- Closes the lower end of a gripper's air cylinder and stops the piston. It must come out for service from below.
- Datum: upper face of the retaining ring that holds it, z up into the cylinder.
- Bore: 82.03, with a shoulder at z 6.75.
- Retaining ring: DIN 472, 82 × 2.5, below z 0; clear inside Ø65.
- Robot adapter: its spigot may come up to z −3.
- Piston: a boss Ø28 lands at z 5 with up to 2.8 kN in work and 4.7 kN at 1.0 MPa, and widens to Ø48 at z 10.
- Seal: O-ring 78 × 2.5.
- Air pressure: 0.6 MPa in work; must bear 1.0 MPa.
- Quantity: 600 a year. Low cost matters.

A round disc held by a ring needs no screw holes, so nearly all of it is lathe work: aluminium 6061-T6 from bar, anodised.

The rim is 81.9 mm across and 6.5 mm thick, which leaves 0.25 mm under the shoulder. The worst load is the piston landed at 1.0 MPa: 4.7 kN near the middle bends the 7.5 mm thick centre (plate factor 0.156) with about 6 × 0.156 × 4,712 / 7.5² = 78 MPa. Even doubled beside a hole, that is under the alloy's yield.

A dish 36 mm wide and 1.5 mm deep sets the piston's landing face at z 5. The metal it takes is given back by a 44 mm boss underneath, inside the retaining ring, 0.5 mm clear of the adapter. The boss also holds an M4 thread, so a screw can pull the cap out against its seal.

The groove floor at 78 mm squeezes the O-ring by about a fifth.

The part in CadQuery (millimetres):

```python
"""Cap. z = 0 is the face that bears on the retaining ring."""

from math import radians, tan
import cadquery as cq

EDGE, SMALL_EDGE = 0.5, 0.3         # chamfers on edges and mouths
MOUTH = 1.1                         # countersink of a tapped or reamed hole, in diameters
DRILL_POINT = 140
CAP_BORE_D = 82
SEAL_GROOVE_W = 3.15
RING_T = 2.5
CAP_T = 6.5
CAP_PLAY = 0.1
CAP_GROOVE_D = 78
DISH_D, DISH_DEPTH, CAP_BOSS_D = 36, 1.5, 44            # the cap is dished into the retaining ring, and stays clear of the adapter
PULLER_THREAD, PULLER_L = 4, 4              # a screw in it draws the cap out
THREADS = {4: (0.7, 3.3), 6: (1.0, 5.0), 8: (1.25, 6.8)}


def point_length(d):
    return d / 2 / tan(radians(DRILL_POINT / 2))


def drilled_depth(d, length):
    """How deep the tap drill's full diameter goes for a thread of that length."""
    return length + 2 * THREADS[d][0]


def blind_hole(d, length, core, deep):
    """The room of a blind hole below z = 0: countersink, tapped or reamed length, the drilled rest and its point."""
    sink = d * (MOUTH - 1) / 2
    return (
        cq.Workplane("XZ")
        .polyline([(0, 0), (0, -deep - point_length(core)), (core / 2, -deep), (core / 2, -length), (d / 2, -length), (d / 2, -sink), (d / 2 + sink, 0)])
        .close()
        .revolve(360, (0, 0), (0, 1))
    )


def tapped_hole(d, length):
    return blind_hole(d, length, THREADS[d][1], drilled_depth(d, length))


r, boss, dish = (CAP_BORE_D - CAP_PLAY) / 2, CAP_BOSS_D / 2, DISH_D / 2
puller_hole = tapped_hole(PULLER_THREAD, PULLER_L)
seal_groove = (
    cq.Workplane("XY", origin=(0, 0, (CAP_T - SEAL_GROOVE_W) / 2))
    .circle(CAP_BORE_D / 2)
    .circle(CAP_GROOVE_D / 2)
    .extrude(SEAL_GROOVE_W)
)
cap = (
    cq.Workplane("XZ")
    .polyline([(0, -RING_T), (boss - EDGE, -RING_T), (boss, EDGE - RING_T), (boss, 0), (r - SMALL_EDGE, 0), (r, SMALL_EDGE), (r, CAP_T - SMALL_EDGE), (r - SMALL_EDGE, CAP_T),
               (dish + EDGE, CAP_T), (dish, CAP_T - EDGE), (dish, CAP_T - DISH_DEPTH), (0, CAP_T - DISH_DEPTH)])
    .close()
    .revolve(360, (0, 0), (0, 1))
    .cut(seal_groove)
    .cut(puller_hole.rotate((0, 0, 0), (1, 0, 0), 180).translate((0, 0, -RING_T)))
)

result = cap
```
